In a suction-held vise, a lever lifts the middle of a rubber pad through this stem. Measure everything from the top of the steel disc that it is fixed to.

The disc is 2 mm thick with a 5.1 mm hole, and there is 2.5 mm of rubber below it, which must still cover whatever sticks out. A 4 mm cross pin passes through the stem at 20.1 mm and pulls it up with 210 N. A return spring with a 14.6 mm inside diameter surrounds the lower part. Above, the stem moves in a bore at least 11.4 mm across. It rises 3.2 mm, and a screw head closes the bore at 28.8 mm. The joint with the disc must be permanent, since it is moulded in. We make 50,000 vises a year, with one stem in each.

A stepped pin with one cross hole is a cold-heading job, so I use C10C, zinc-plated. The header extrudes a 5 mm tail, which passes through the disc and is riveted to a head 7.5 mm across and 1.3 mm high. That leaves 1.2 mm of rubber under it.

The body is 8 mm across, well clear of spring and bore. The 4.2 mm cross hole is the weakest place, with about 18 mm² left beside it, so 210 N gives only 12 MPa. The tail sees 11 MPa.

The stem is 24.5 mm long. This leaves 2.3 mm of metal above the hole, and 1.1 mm to the screw head at full lift. The top edge is rounded to find its way into the bore.

CAD program (OpenSCAD, mm):

```openscad
// Pull stem.

$fn = 96;

DISC_T = 2;
DISC_Z = 3.5;
STEM_D = 8;
STEM_L = 24.5;
TAIL_D = 5;
RIVET_D = 7.5;
RIVET_H = 1.3;
DECK_Z = 21;
CAM_LOW = 4.6;
PIN_HOLE = 4.2;
PIN_Z = DECK_Z + CAM_LOW;
STEM_Z = DISC_Z + DISC_T;

eps = 0.01;

// Points of an arc about c; a single point when r is 0.
function arc(c, r, a0, a1) =
    let (n = r > 0 ? $fn / 4 : 0)
    [for (i = [0 : n])
        let (a = a0 + (a1 - a0) * i / max(n, 1))
        c + r * [cos(a), sin(a)]];

// Upright cylinder with filleted bottom and top rims.
module rod(d, h, r_bottom = 0, r_top = 0) {
    rotate_extrude()
        polygon(concat(
            [[0, 0]],
            arc([d / 2 - r_bottom, r_bottom], r_bottom, -90, 0),
            arc([d / 2 - r_top, h - r_top], r_top, 0, 90),
            [[0, h]]
        ));
}

// Runs slightly into the stem and the rivet.
module tail() {
    translate([0, 0, -DISC_T - eps])
        cylinder(d = TAIL_D, h = DISC_T + 2 * eps);
}

module rivet() {
    translate([0, 0, -DISC_T - RIVET_H])
        rod(RIVET_D, RIVET_H, r_bottom = 0.8);
}

module pin_hole() {
    translate([0, 0, PIN_Z - STEM_Z])
        rotate([0, 90, 0])
            cylinder(d = PIN_HOLE, h = 2 * STEM_D, center = true);
}

module stem() {
    difference() {
        union() {
            rod(STEM_D, STEM_L, r_bottom = 0.3, r_top = 0.5);
            tail();
            rivet();
        }
        pin_hole();
    }
}

stem();
```
